This piece holds one wire cable ring on the front of a rack panel; we need 16,000 a year.

Take the point under the middle of the ring's base as the datum. The base is 5 mm round S355 steel wire, running vertically and straight for 11.5 mm each way. It arrives bare, must never come loose from your part, and the pair can be plated afterwards. The panel behind is flat, 43.65 mm high and centred on the datum. It has two M5 tapped holes, 8.5 mm to one side of the wire's centre line and 15.75 mm above and below the datum, for pan head screws with 9.5 mm heads.

Cords load the ring with up to 20 N, about 120 mm out from your part, either downward or sideways both ways. The ring must be removable from the panel from the front. It's used indoors, in plain sight.

A sideways pull is the hard case: 20 N at about 120 mm tries to tip the plate over its long edge with some 2,460 Nmm. The plate therefore runs 7.5 mm past the screws, which holds their tension to about 165 N each. It is 43 mm long, nearly the panel's height, and 2.28 mm thick, so bending stays near 90 MPa even across the screw holes, well below the 235 MPa yield of S235 steel.

The wire is projection-welded. Three embossed ribs, 8.5 mm apart, lie across its straight part and focus the current. Their tops are 3.6 x 2.5 mm and 1 mm high, with matching pits below. They sit 0.4 mm off the wire's line, away from the near edge, which leaves 1.6 mm of flat beside them.

The 5.5 mm holes clear M5 with room for plating. At this volume a progressive die pays: pierce, emboss and shear from coil slit to 43 mm, with no scrap but the holes' slugs. Tumbling takes off the burrs, and chrome goes on after welding.

The model, in OpenSCAD:

```openscad
// Foot.

$fn = 96;

FOOT_L = 43;
FOOT_W = 20;
FOOT_T = 2.28; // stock strip
FOOT_EDGE = 4; // from the wire to the outer edge
SCREW_X = 8.5; // from the wire
SCREW_PITCH = 31.5;
FOOT_HOLE = 5.5; // ISO 273 clearance for M5
RIBS = 3; // weld projections that lie across the ring's base
RIB_PITCH = 8.5;
// their top and height; each gives a weld about 3.7 across the wire
RIB_L = 3.6;
RIB_W = 2.5;
RIB_R = 1;
RIB_H = 1;
RIB_X = 0.4; // from the wire, away from the outer edge
FOOT_HOLES = [for (side = [-1, 1]) [SCREW_X, side * SCREW_PITCH / 2]];
RIB_PLACES = [for (i = [0 : RIBS - 1]) [RIB_X, (i - (RIBS - 1) / 2) * RIB_PITCH]];

eps = 0.01;

module blank() {
    linear_extrude(FOOT_T)
        difference() {
            translate([FOOT_W / 2 - FOOT_EDGE, 0])
                square([FOOT_W, FOOT_L], center = true);
            for (p = FOOT_HOLES)
                translate(p) circle(d = FOOT_HOLE);
        }
}

// 45 degree flanks, which run on below z = 0 by eps
module rib() {
    hull()
        for (x = [-1, 1], y = [-1, 1])
            translate([x * (RIB_L / 2 - RIB_R), y * (RIB_W / 2 - RIB_R), -eps])
                cylinder(h = RIB_H + eps, r1 = RIB_R + RIB_H + eps, r2 = RIB_R);
}

module ribs() {
    for (p = RIB_PLACES)
        translate(p) rib();
}

// Embossed projections: ribs above, their pits below
module foot() {
    difference() {
        blank();
        ribs();
    }
    translate([0, 0, FOOT_T]) ribs();
}

foot();
```
